Please design the plate on which a robot's welded pedestal stands. The datum is the column's axis at floor level.

The pedestal's walls are 12 mm steel and form a box on the plate, 784 mm along x and 680 mm along y outside. Two lifting tubes, 200 mm wide, lie on the plate along y at x = ±230 mm and end at y = ±350 mm. All of this is welded down.

The robot weighs 1,900 kg. Starts and stops give an overturning moment of up to 20 kN m in any direction. The concrete floor allows M20 anchors with at most 10 kN of pull each. The free floor area is 1,050 mm square, indoors and dusty. We need 200 a year.

The anchors' pull decides the layout. Four anchors at the corners of an 860 mm square would see 20 / (2 x 0.608) = 16 kN each when the robot leans over a diagonal. Eight, at (±430, ±300) and (±300, ±430), bring the worst down to 9.5 kN with the robot's own weight ignored.

That sets the plate at 940 mm square, with 40 mm from hole centre to edge. The longest lever from an anchor to a wall is 90 mm, so 9.5 kN gives 855 N m. Spread over about 180 mm of 30 mm plate, that is 32 MPa, which S235 carries easily, and S235 welds without preheating here.

The plate is flame-cut with 25 mm corner radii and a 300 mm hole in the middle. The eight 24 mm anchor holes are drilled. All exposed edges are broken by 0.5 mm, because torch-cut edges are sharp and shed paint.

The model, in OpenSCAD:

```openscad
// Floor plate.

$fn = 256;

FLOOR_SIDE = 940;
FLOOR_T = 30;
PLATE_CORNER = 25;
ANCHOR_OUT = 430;  // anchor holes
ANCHOR_PITCH = 300;
TORCH_BREAK = 0.5;
CLEARANCE = 24;  // M20
WINDOW_D = 300;
eps = 0.01;

function corners_of(u, v) = [[u, v], [-u, v], [-u, -v], [u, -v]];

ANCHORS = concat(corners_of(ANCHOR_OUT, ANCHOR_PITCH), corners_of(ANCHOR_PITCH, ANCHOR_OUT));

module oblong(w, h, r) {
    offset(r = r) square([w - 2 * r, h - 2 * r], center = true);
}

// The square plate, with a break round its outline on both faces
module blank() {
    inner = FLOOR_SIDE - 2 * TORCH_BREAK;
    hull() {
        linear_extrude(FLOOR_T)
            oblong(inner, inner, PLATE_CORNER - TORCH_BREAK);
        translate([0, 0, TORCH_BREAK])
            linear_extrude(FLOOR_T - 2 * TORCH_BREAK)
                oblong(FLOOR_SIDE, FLOOR_SIDE, PLATE_CORNER);
    }
}

// Round window, broken on both faces
module window() {
    r = WINDOW_D / 2;
    rim = r + TORCH_BREAK + eps;
    rotate_extrude()
        polygon([
            [0, -eps], [rim, -eps], [r, TORCH_BREAK],
            [r, FLOOR_T - TORCH_BREAK], [rim, FLOOR_T + eps], [0, FLOOR_T + eps]
        ]);
}

// Anchor hole, countersunk on the top face only
module anchor_hole() {
    r = CLEARANCE / 2;
    rotate_extrude($fn = 96)
        polygon([
            [0, -eps], [r, -eps], [r, FLOOR_T - TORCH_BREAK],
            [r + TORCH_BREAK + eps, FLOOR_T + eps], [0, FLOOR_T + eps]
        ]);
}

difference() {
    blank();
    window();
    for (spot = ANCHORS)
        translate(spot) anchor_hole();
}
```
